This part is the visible white band and backbone of a six-legged desk robot, 20 a year, between two covers 58.8 x 75.4 mm that meet it at z = ±7.5; y runs rearward from the head seam, x from the centre line, z from mid-height. Six leg roots, 4 mm wide, 3.3 mm deep and 11 mm long, enter its sides at y = 7, 32 and 57, with knee axes at z = 5.4, splayed 19° forward, 0° and 23° back, each bringing about 400 N mm at worst. It also holds a 48.5 x 26.5 x 17.5 mm battery with a 2.5 mm snap, a 37 x 38 mm board centred at y = 27 (holes 31.6 x 30 mm apart), a 45 x 15 mm lamp board with its back at y = -18, a toggle with M6 bush in the rear at z = 3, a 5.1 mm photocell at (-13.6, 66.5), and a head cap with a 54.4 x 24.8 mm socket that one push under 10 N at the right, y = 20.3, must free. Two 2.2 mm tapping screws, 7.7 mm in from the wall and 4.6 mm either side of the leg's axis, clamp each root, and the leg's 1 mm wire hooks in 8.7 mm from the wall. The upper cover's 2.2 mm screws stand at x = ±21.3, y = 21 and 66; the lower cover's M2 screws, in inserts of 3 x 4 mm, at x = ±17, y = 33. The cap brings a 0.2 mm foil, bent to 8 mm radius about y = -22.2, z = 0, with two legs that each spread 14° rearward, and a grey tab of 16 x 4.2 mm at z = 12.5 keys the cap. A foam pad 26 mm wide presses on the battery from the front, and a 2.5 mm cable tie holds the snap's leads.

So many neighbours in one piece, 20 times a year, suit nylon powder printing in PA12, left white.

- **Band:** 15 mm high with a 1.8 mm wall, 60 x 76 mm, so it stands 0.6 mm outside the covers.
- **Legs:** each root lies in a 90° V that sets height and splay. Webs join the seats to the battery bay.
- **Battery:** the bay is 27.1 mm wide. Three bars, 1.5 mm thick, lie between battery and board, and four bosses beside the bay take the board's screws. Two notches admit fingers.
- **Head:** a collar enters the cap's socket with 0.3 mm play. A square hook holds the cap on the left, and a sprung arm with a barb on the right. The arm is 2.7 x 5.9 mm and 36 mm from root to barb, for an estimated push of 3 to 6 N, still to be tested. It is printed along the layers, meets a stop before it is overbent, and has 1 mm slots above and below, 0.8 mm under the leg seats, to let the powder out.
- **Toggle:** two cheeks keep its body from turning.

The model, in FreeCAD:

```python
"""Frame. The white band between the shells; it carries the legs, the head and the electrics."""

import math

import FreeCAD as App
import Part
from FreeCAD import Vector

MID = 34.5  # middle plane over the table
CASE_W, CASE_L = 60, 76
CASE_H = 29  # the belly repeats the back
WIDEST_Y, SIDE_R, REAR_R = 12, 850, 8.5
CROWN_R, EDGE_R = 400, 6
BAND_H, LEDGE = 15, 0.6  # the frame stands proud of both shells
WALL, FRAME_WALL, RIB = 1.6, 1.8, 1.2
PLAY = 0.3  # a side, between printed pieces
CLEAR = 0.4  # across, for a cut or bought part in a printed seat
LEAD_IN = 0.4
TOP, SEAM = CASE_H / 2, BAND_H / 2
LUG_ROWS = [(SEAM, 1.3, -2.3, 0.9), (-SEAM, 0.5, -0.3, 0.7)]  # guide lug, left of the cap: z, proud of the band, y and width of its nose
LUG_Y = 4.2
SCREW_L = 8
PILOT_D, CLEAR_D, BOSS_D = 1.75, 2.6, 4.6
CASE_SCREWS = [(side * 21.3, y) for side in (1, -1) for y in (21, 66)]
EAR_W, EAR_Z = 6.7, (4, 5.5)  # the frame's ears under the upper shell's bosses
BELLY_SCREWS = [(side * 17, 33) for side in (1, -1)]
INSERT_D, INSERT_L = 3, 4
WELL_BOSS_D = 6.5
COLLAR_Y, COLLAR_INSET, DECK_T = (-6.5, 2), 3, 1.2
DRIVE_OPENING, DRIVE_Z = (16, 5), 7.5  # the lamps' plug and leads pass it
TAB_W = 16
TAB_L = 4.2
TAB_Z = 12.5
FOIL_R = 8
FOIL_Y = -22.2
FOIL_T = 0.2
FOIL_SPREAD, FOIL_LEG = 14, 11  # the flat legs inside the cap
FOIL_RIBS_X, FOIL_RIB_NOTCH = (9.5, 21), (3, 4)  # ribs of the deck that keep the foil on its pegs
BUTTON_Y = 20.3
BUTTON_L = 8
BUTTON_H = 7
TENON, TENON_Z = (2.4, 4, 2.4), -2.2  # the button's, in the arm
ARM_X, ARM_T, ARM_Z = 27.3, 2.7, (-5.2, 0.7)  # 3 to 6 N on the button free the cap
ARM_TIP, ARM_ROOT, ARM_END = -4.6, 34, 41
BARB_X, BARB_Y = 28.2, -2
SLIT = 0.5
ARM_SLIT = 1  # over and under arm and tongue, so that the powder comes out
ARM_SWING, STOP_Y = 2.4, 12.4  # up to its stop on the battery bay
TONGUE_T, TONGUE_ROOT = 1.6, 16
CATCH_X, CATCH_Y, CATCH_TIP = 28, -4.2, -6.2  # the tongue's square hook: the freed cap swings off it
ROOT_Y, ROOT_PITCH, SPLAY = 7, 25, (-19, 0, 23)  # six like legs in three mirrored pairs
STRUT_IN = 11  # inside the case
STRUT_TOP = 1.7
STRUT_ROOT = (4, 3.3)
WIRE_D = 1
HOOK_X = -8.7
SOCKET_W, SOCKET_L, SOCKET_Z, VEE_X = 7.6, 11.5, 1.5, -2.6  # the V seat begins behind the wall
ANCHOR_T = 2
ANCHOR_GAP = 0.4
ANCHOR_SCREWS = [(-7.7, side * 4.6) for side in (1, -1)]
POINT_ROOM, POINT_NOTCH = 2, 4  # free under those screws' points; width of the release arm's notch for one of them
SHIN_SLOPE = 37
ROD_Z = 4.1
BALL_X, BALL_D = 69, 3.3
LED_PITCH = 7.62
STRIP_Y = -18
STRIP_HOLES = [(side * 2 * LED_PITCH, 4.4) for side in (1, -1)]
BOARD_Y = 27
BOARD_HOLE_X, BOARD_HOLE_Y = 15.8, 15
BOARD_HOLES = [(sx * BOARD_HOLE_X, sy * BOARD_HOLE_Y) for sx in (1, -1) for sy in (1, -1)]
BATTERY_W = 26.5
BATTERY_L = 48.5
BATTERY_Y, BATTERY_TOP, SNAP_T = 3.6, 6, 2.5
BAY_BARS, BAR_W = (6, 22, 38), 6
BAY_FRONT, FINGER_Y, FINGER_Z = -1, (14.5, 29.5), -1  # room to swing the battery out; notches for two fingers
PAD_W = 26
TIE_W = 2.5
FIN_L = 5
FIN_H = 8
FIN_SLOT = 1.5
CELL_AT = (-13.6, 66.5)
CELL_TURN = 55
CELL_H = 2.1
CELL_LEADS = 3.4
CELL_SEAT_D, CELL_SEAT_T, CELL_SLOT, CELL_POST = 7, 1.6, 0.9, (4, 2)  # the frame carries the cell
TOGGLE_Z = 3
BUSH_D = 6
TOGGLE_BODY = (13, 10, 8)
SIN, COS = math.sin(math.radians(SHIN_SLOPE)), math.cos(math.radians(SHIN_SLOPE))
KNEE_Z = BALL_D / 2 + BALL_X * SIN - ROD_Z * COS - MID  # puts the balls on the table
KEEL_Z = STRUT_TOP - STRUT_ROOT[1] + STRUT_ROOT[0] / 2  # axis of the strut's round floor
SOCKET_TOP = STRUT_TOP - ANCHOR_GAP
POINT_FLOOR = STRUT_TOP + ANCHOR_T - SCREW_L - POINT_ROOM
FOIL_SEAT_END = FOIL_Y + FOIL_LEG - 1.5
BAY_X, BAY_END = BATTERY_W / 2 + PLAY, BATTERY_Y + BATTERY_L + SNAP_T
DECK_Y = COLLAR_Y[0] + DECK_T
STOP_X = ARM_X - ARM_T - (ARM_ROOT - STOP_Y) * math.tan(math.radians(ARM_SWING))
CELL_Z = TOP - CELL_AT[0] ** 2 / (2 * CROWN_R) - CELL_H
X_AXIS, Y_AXIS, Z_AXIS = Vector(1, 0, 0), Vector(0, 1, 0), Vector(0, 0, 1)
CELL = App.Placement(Vector(*CELL_AT, CELL_Z), App.Rotation(Z_AXIS, CELL_TURN))
TOGGLE_Y = CASE_L - FRAME_WALL


def half_width(y, inset=0):
    """Half the case's width at y."""
    return CASE_W / 2 - SIDE_R + math.sqrt((SIDE_R - inset) ** 2 - (y - WIDEST_Y) ** 2)


COLLAR_X = half_width(0, COLLAR_INSET)
ROOTS = [  # right side front to rear, then left
    App.Placement(
        Vector(side * half_width(ROOT_Y + k * ROOT_PITCH), ROOT_Y + k * ROOT_PITCH, KNEE_Z),
        App.Rotation(Z_AXIS, splay if side > 0 else 180 - splay),
    )
    for side in (1, -1)
    for k, splay in enumerate(SPLAY)
]


def block(x, y, z):
    """A pad or pocket between two x, two y and two z."""
    return Part.makeBox(abs(x[1] - x[0]), abs(y[1] - y[0]), abs(z[1] - z[0]), Vector(min(x), min(y), min(z)))


def rounded_block(x, y, z, radius, axis):
    """A block whose edges along the axis are rounded."""
    box = block(x, y, z)
    return box.makeFillet(radius, [e for e in box.Edges if abs(e.tangentAt(e.FirstParameter).dot(axis)) > 0.99])


def prism(points, way):
    """A polygon, extruded."""
    return Part.Face(Part.makePolygon(points + points[:1])).extrude(way)


def profile(curves):
    """The face within a closed row of curves."""
    return Part.Face(Part.Wire(Part.sortEdges([c.toShape() for c in curves])[0]))


def plan(inset, half_h):
    """The case's outline from above, extruded up and down."""
    rear, radius = CASE_L - inset, REAR_R - inset
    x, y = half_width(CASE_L - REAR_R, REAR_R), CASE_L - REAR_R  # centre of the rear corner
    start = math.atan2(y - WIDEST_Y, x + SIDE_R - CASE_W / 2)
    middle = (start + math.pi / 2) / 2
    curves = []
    for side in (1, -1):
        front = Vector(side * half_width(0, inset), 0, -half_h)
        waist = Vector(side * half_width(rear / 2, inset), rear / 2, -half_h)
        bend = Vector(side * (x + radius * math.cos(start)), y + radius * math.sin(start), -half_h)
        corner = Vector(side * (x + radius * math.cos(middle)), y + radius * math.sin(middle), -half_h)
        curves += [Part.Arc(front, waist, bend), Part.Arc(bend, corner, Vector(side * x, rear, -half_h))]
    for half_w, end in ((half_width(0, inset), 0), (x, rear)):
        curves.append(Part.LineSegment(Vector(-half_w, end, -half_h), Vector(half_w, end, -half_h)))
    return profile(curves).extrude(Vector(0, 0, 2 * half_h))


def section(y, half_w, half_h, crown, corner):
    """A section of the head at y: crowned above and below, with round corners."""
    sag = crown * (half_w / (half_w - corner)) ** 2
    radius = (half_w**2 + sag**2) / (2 * sag)
    x = half_w - corner
    rise = math.sqrt((radius - corner) ** 2 - x**2)
    z = half_h - radius + rise
    turn = math.atan2(rise, x)
    bend_x, bend_z = x + corner * math.cos(turn), z + corner * math.sin(turn)
    mid_x, mid_z = x + corner * math.cos(turn / 2), z + corner * math.sin(turn / 2)
    curves = []
    for side in (1, -1):
        curves.append(Part.Arc(Vector(-bend_x, y, side * bend_z), Vector(0, y, side * half_h), Vector(bend_x, y, side * bend_z)))
        curves.append(Part.LineSegment(Vector(side * half_w, y, -z), Vector(side * half_w, y, z)))
        for up in (1, -1):
            curves.append(Part.Arc(Vector(side * bend_x, y, up * bend_z), Vector(side * mid_x, y, up * mid_z), Vector(side * half_w, y, up * z)))
    return profile(curves)


def seam_section(y, inset):
    """The case's section at the cap's seam, drawn at y."""
    half_w, corner = half_width(0, inset), EDGE_R + LEDGE - inset
    return section(y, half_w, TOP + LEDGE - inset, (half_w - corner) ** 2 / (2 * CROWN_R), corner)


def foil_seat(y):
    """Half the height, at y, between the cap's two faces that the foil's legs lie on."""
    slope = math.radians(FOIL_SPREAD)
    return FOIL_R / math.cos(slope) + (min(y, FOIL_SEAT_END) - FOIL_Y) * math.tan(slope)


def leg_socket():
    """The block that a leg is clamped on."""
    floor = SOCKET_Z - KNEE_Z
    x, y = ANCHOR_SCREWS[0]
    r = BOSS_D / 2
    bosses = profile([
        Part.LineSegment(Vector(x + r, -y, floor), Vector(x + r, y, floor)),
        Part.Arc(Vector(x + r, y, floor), Vector(x, y + r, floor), Vector(x - r, y, floor)),
        Part.LineSegment(Vector(x - r, y, floor), Vector(x - r, -y, floor)),
        Part.Arc(Vector(x - r, -y, floor), Vector(x, -y - r, floor), Vector(x + r, -y, floor)),
    ]).extrude(Vector(0, 0, SOCKET_TOP - floor))
    return block((-SOCKET_L, 3), (-SOCKET_W / 2, SOCKET_W / 2), (floor, SOCKET_TOP)).fuse(bosses).removeSplitter()


def saddle():
    """The room that a leg's root takes: a V of 90 degrees sets its height and splay, the hook's hole its reach."""
    radius = STRUT_ROOT[0] / 2 + PLAY
    apex = KEEL_Z - STRUT_ROOT[0] / 2 * math.sqrt(2)
    floor, depth = KEEL_Z - radius, SOCKET_TOP + KNEE_Z - SOCKET_Z + SLIT
    left, right = Vector(VEE_X, -radius, KEEL_Z), Vector(VEE_X, radius, KEEL_Z)
    rise = Vector(0, 0, BAND_H / 4)
    room = profile([
        Part.Arc(left, Vector(VEE_X, 0, floor), right),
        Part.LineSegment(right, right + rise),
        Part.LineSegment(right + rise, left + rise),
        Part.LineSegment(left + rise, left),
    ]).extrude(Vector(6, 0, 0))
    half = [(floor - apex, floor), (radius, apex + radius), (radius, SOCKET_TOP - LEAD_IN), (radius + LEAD_IN, SOCKET_TOP), (radius + LEAD_IN, STRUT_TOP)]
    vee = prism([Vector(VEE_X, side * y, z) for side in (1, -1) for y, z in half[::side]], Vector(-STRUT_IN - PLAY - VEE_X, 0, 0))
    holes = [Part.makeCylinder((WIRE_D + CLEAR) / 2, depth, Vector(HOOK_X, 0, SOCKET_TOP - depth))]
    for x, y in ANCHOR_SCREWS:
        holes.append(Part.makeCylinder(PILOT_D / 2, SOCKET_TOP - LEAD_IN - POINT_FLOOR, Vector(x, y, POINT_FLOOR)))
        holes.append(Part.makeCone(PILOT_D / 2, CLEAR_D / 2, LEAD_IN, Vector(x, y, SOCKET_TOP - LEAD_IN)))
    return room.multiFuse([vee] + holes)


# front wall, open in the middle for the leads
front_wall = block((-CASE_W / 2, CASE_W / 2), (0, COLLAR_Y[1]), (-SEAM, SEAM))
front_wall = front_wall.cut(block((-PAD_W / 2 - 1, PAD_W / 2 + 1), (-1, COLLAR_Y[1]), (-SEAM, SEAM)))
# battery bay: two side walls with finger notches, an end wall, and the bars over the battery
bay = block((-BAY_X - RIB, BAY_X + RIB), (0, BAY_END + RIB), (-SEAM, SEAM))
bay = bay.cut(block((-BAY_X, BAY_X), (-1, BAY_END), (-SEAM, SEAM)))
bay = bay.cut(block((4 - BAY_X, BAY_X - 4), (BAY_END - 1, BAY_END + 2), (-SEAM, SEAM)))
rim = [
    e for e in bay.Edges
    if abs(e.CenterOfMass.z + SEAM) < 0.01
    and (abs(e.CenterOfMass.y - BAY_END) < 0.01 or abs(abs(e.CenterOfMass.x) - BAY_X) < 0.01)
]
bay = bay.makeChamfer(1.5 * LEAD_IN, rim)
bay = bay.cut(rounded_block((-CASE_W / 2, CASE_W / 2), FINGER_Y, (FINGER_Z - BAND_H, FINGER_Z), 5, X_AXIS))
pads = [block((-BAY_X, BAY_X), (y - BAR_W / 2, y + BAR_W / 2), (BATTERY_TOP, SEAM)) for y in BAY_BARS]
# the release arm's root, from wall to bay, and its stop
pads.append(block((BAY_X, CASE_W / 2), (ARM_ROOT, ARM_END), (ARM_Z[0], SOCKET_Z + 1)))
pads.append(block((BAY_X, STOP_X), (STOP_Y, STOP_Y + WALL), (ARM_Z[0], SOCKET_Z + 1)))
# bosses for the board's screws and the belly's inserts
for x, y in BOARD_HOLES:
    pads.append(Part.makeCylinder(BOARD_HOLE_X - BAY_X - 0.05, SCREW_L + 1, Vector(x, BOARD_Y + y, SEAM - SCREW_L - 1)))
for x, y in BELLY_SCREWS:
    pads.append(Part.makeCylinder(WELL_BOSS_D / 2, SEAM, Vector(x, y, -SEAM)))
inside = front_wall.multiFuse([bay] + pads)
inside = inside.cut([Part.makeCylinder(INSERT_D / 2, INSERT_L + 1.5, Vector(x, y, -SEAM)) for x, y in BELLY_SCREWS])
# fin with a slot for the cable tie
fin = block((BAY_X, BAY_X + RIB), (BAY_END, BAY_END + RIB + FIN_L), (-FIN_H / 2, FIN_H / 2))
fin = fin.cut(block((BAY_X, BAY_X + RIB), (BAY_END + RIB, BAY_END + RIB + FIN_SLOT), (-TIE_W / 2 - PLAY, TIE_W / 2 + PLAY)))
pads = [fin]
# leg sockets, each with two screw bosses and a web to the bay
for root in ROOTS:
    pads.append(leg_socket().transformed(root.toMatrix()))
    end = root.multVec(Vector(0.8 - SOCKET_L, 0, 0))
    pads.append(block((math.copysign(BAY_X, end.x), end.x), (end.y - 2 * RIB, end.y + 2 * RIB), (SOCKET_Z, KNEE_Z + SOCKET_TOP)))
# ears for the case screws
for x, y in CASE_SCREWS:
    side = math.copysign(1, x)
    pads.append(block((x - side * EAR_W / 2, side * CASE_W / 2), (y - EAR_W / 2, y + EAR_W / 2), EAR_Z))
post = CELL.multVec(Vector(0, (CELL_SEAT_D - CELL_POST[1]) / 2, 0))
pads.append(block((post.x - WALL / 2, post.x + WALL / 2), (post.y, CASE_L), (0, EAR_Z[1])))
inside = inside.multiFuse(pads).common(plan(FRAME_WALL / 2, TOP))

# carries the cap; its front wall is the head deck
collar = seam_section(COLLAR_Y[1], COLLAR_INSET).extrude(Vector(0, COLLAR_Y[0] - COLLAR_Y[1], 0))
collar = collar.makeChamfer(LEAD_IN, [e for e in collar.Edges if abs(e.CenterOfMass.y - COLLAR_Y[0]) < 0.01])
collar = collar.cut(seam_section(COLLAR_Y[1], COLLAR_INSET + RIB).extrude(Vector(0, DECK_Y - COLLAR_Y[1], 0)))
collar = collar.cut(rounded_block(
    (-DRIVE_OPENING[0] / 2, DRIVE_OPENING[0] / 2), (COLLAR_Y[0], 0),
    (DRIVE_Z - DRIVE_OPENING[1] / 2, DRIVE_Z + DRIVE_OPENING[1] / 2), 2, Y_AXIS,
))
# seat of the grey tab
tab = block((-TAB_W / 2, TAB_W / 2), (-TAB_L, 0), (TAB_Z - 1, TAB_Z))
tab = tab.makeFillet(TAB_L - 0.7, [e for e in tab.Edges if abs(e.CenterOfMass.y + TAB_L) < 0.01 and abs(e.CenterOfMass.x) > 1])
pads = [tab]
# posts for the LED strip
for x, z in STRIP_HOLES:
    strip_post = Part.makeCylinder(BOSS_D / 2, COLLAR_Y[0] - STRIP_Y, Vector(x, STRIP_Y, z), Y_AXIS)
    pads.append(strip_post.cut(Part.makeCylinder(PILOT_D / 2, SCREW_L, Vector(x, STRIP_Y, z), Y_AXIS)))
# ribs under both legs of the foil, notched for the LEDs' leads
nose = STRIP_Y + SLIT
notch = block(
    (-CASE_W / 2, CASE_W / 2), (nose - FOIL_RIB_NOTCH[0], nose + FOIL_RIB_NOTCH[0]),
    (-FOIL_RIB_NOTCH[1] / 2, FOIL_RIB_NOTCH[1] / 2),
)
for x in [side * x for side in (1, -1) for x in FOIL_RIBS_X]:
    points = [
        Vector(x - RIB / 2, y, side * (foil_seat(y) - FOIL_T - PLAY))
        for side in (1, -1)
        for y in (COLLAR_Y[0], FOIL_SEAT_END, nose)[::side]
    ]
    pads.append(prism(points, Vector(RIB, 0, 0)).cut(notch))
collar = collar.multiFuse(pads)

frame = plan(0, SEAM).cut(plan(FRAME_WALL, SEAM))
frame = frame.fuse(inside).fuse(collar).removeSplitter()
frame = frame.cut(block((-BAY_X, BAY_X), (BAY_FRONT, COLLAR_Y[1]), (-TOP, BATTERY_TOP)))
# guide lug; its nose stands off the cap, which swings there
rows = []
for z, out, front, nose in LUG_ROWS:
    outer, inner = -half_width(0) - out, LEDGE - PLAY - half_width(0)
    points = [(outer, LUG_Y), (outer, front), (outer + nose, front), (inner, 0), (inner, LUG_Y), (outer, LUG_Y)]
    rows.append(Part.makePolygon([Vector(x, y, z) for x, y in points]))
frame = frame.fuse(Part.makeLoft(rows, True))
# ways for the tongue, the release arm and its button
slot = (ARM_Z[0] - ARM_SLIT, ARM_Z[1] + ARM_SLIT)
frame = frame.cut(block((-ARM_X - SLIT, TONGUE_T + 2 - COLLAR_X), (COLLAR_Y[0], COLLAR_Y[1]), slot))
frame = frame.cut(block((ARM_X - ARM_T - 2.5, BARB_X + PLAY), (DECK_Y, COLLAR_Y[1]), slot))
frame = frame.cut(block((ARM_X, BARB_X + PLAY), (0, ARM_ROOT), slot))
frame = frame.cut(rounded_block(
    (ARM_X, ARM_X + 5), (BUTTON_Y - BUTTON_L / 2 - SLIT, BUTTON_Y + BUTTON_L / 2 + SLIT),
    (-BUTTON_H / 2 - CLEAR, BUTTON_H / 2 + CLEAR), 1.3, X_AXIS,
))
# tongue and release arm: each ends in a square hook with a lead-in of 30 degrees
wall, back = FRAME_WALL / 2 - half_width(TONGUE_ROOT), TONGUE_T - COLLAR_X
tongue = [
    (back, CATCH_TIP), (back, TONGUE_ROOT + 4), (wall, TONGUE_ROOT + 4), (wall, TONGUE_ROOT), (-COLLAR_X, TONGUE_ROOT),
    (-COLLAR_X, CATCH_Y), (-CATCH_X, CATCH_Y), (-CATCH_X, CATCH_Y - 0.2), (-COLLAR_X, CATCH_TIP),
]
arm = [
    (ARM_X - ARM_T, ARM_ROOT), (ARM_X - ARM_T, STOP_Y), (-back, COLLAR_Y[1]), (-back, ARM_TIP), (COLLAR_X, ARM_TIP), (BARB_X, BARB_Y - 0.3), (BARB_X, BARB_Y),
    (COLLAR_X, BARB_Y), (COLLAR_X, COLLAR_Y[1]), (ARM_X, ROOT_Y), (ARM_X, ARM_ROOT),
]
for outline in (tongue, arm):
    frame = frame.fuse(prism([Vector(x, y, ARM_Z[0]) for x, y in outline], Vector(0, 0, ARM_Z[1] - ARM_Z[0])))
frame = frame.cut(block(
    (ARM_X - ARM_T, ARM_X), (BUTTON_Y - (TENON[1] + CLEAR) / 2, BUTTON_Y + (TENON[1] + CLEAR) / 2),
    (TENON_Z - (TENON[2] + CLEAR) / 2, TENON_Z + (TENON[2] + CLEAR) / 2),
))
# the arm swings under a screw of the front leg, and is notched for its point
point = ROOTS[0].multVec(Vector(*ANCHOR_SCREWS[0], POINT_FLOOR))
frame = frame.cut(block((ARM_X - ARM_T, ARM_X), (point.y - POINT_NOTCH / 2, point.y + POINT_NOTCH / 2), (point.z, ARM_Z[1])))
# seats of the legs
for root in ROOTS:
    frame = frame.cut(saddle().transformed(root.toMatrix()))
cell_seat = Part.makeCylinder(CELL_SEAT_D / 2, CELL_SEAT_T, Vector(0, 0, -CELL_SEAT_T))
cell_seat = cell_seat.fuse(block((-CELL_POST[0] / 2, CELL_POST[0] / 2), (CELL_SEAT_D / 2 - CELL_POST[1], CELL_SEAT_D / 2), (-CELL_Z, 0)))
for x in (CELL_LEADS / 2, -CELL_LEADS / 2):
    cell_seat = cell_seat.cut(block((x - CELL_SLOT / 2, x + CELL_SLOT / 2), (-CELL_SEAT_D, CELL_SLOT / 2), (-CELL_SEAT_T, 0)))
frame = frame.fuse(cell_seat.transformed(CELL.toMatrix()))
# screw holes
for x, y in CASE_SCREWS:
    frame = frame.cut(Part.makeCylinder(CLEAR_D / 2, EAR_Z[1] - EAR_Z[0], Vector(x, y, EAR_Z[0])))
for x, y in BOARD_HOLES:
    frame = frame.cut(Part.makeCylinder(PILOT_D / 2, SCREW_L + 1, Vector(x, BOARD_Y + y, SEAM - SCREW_L - 1)))
# toggle: hole for the M6 bush, and two cheeks that keep its body from turning
frame = frame.cut(Part.makeCylinder((BUSH_D + CLEAR) / 2, 3 * FRAME_WALL, Vector(0, CASE_L - 1.5 * FRAME_WALL, TOGGLE_Z), Y_AXIS))
for side in (1, -1):
    x = side * (TOGGLE_BODY[0] / 2 + PLAY)
    frame = frame.fuse(block((x, x + side * RIB), (TOGGLE_Y - 3, TOGGLE_Y), (TOGGLE_Z - TOGGLE_BODY[2] / 2, TOGGLE_Z + TOGGLE_BODY[2] / 2)))

result = frame.removeSplitter()
Part.show(result)
```
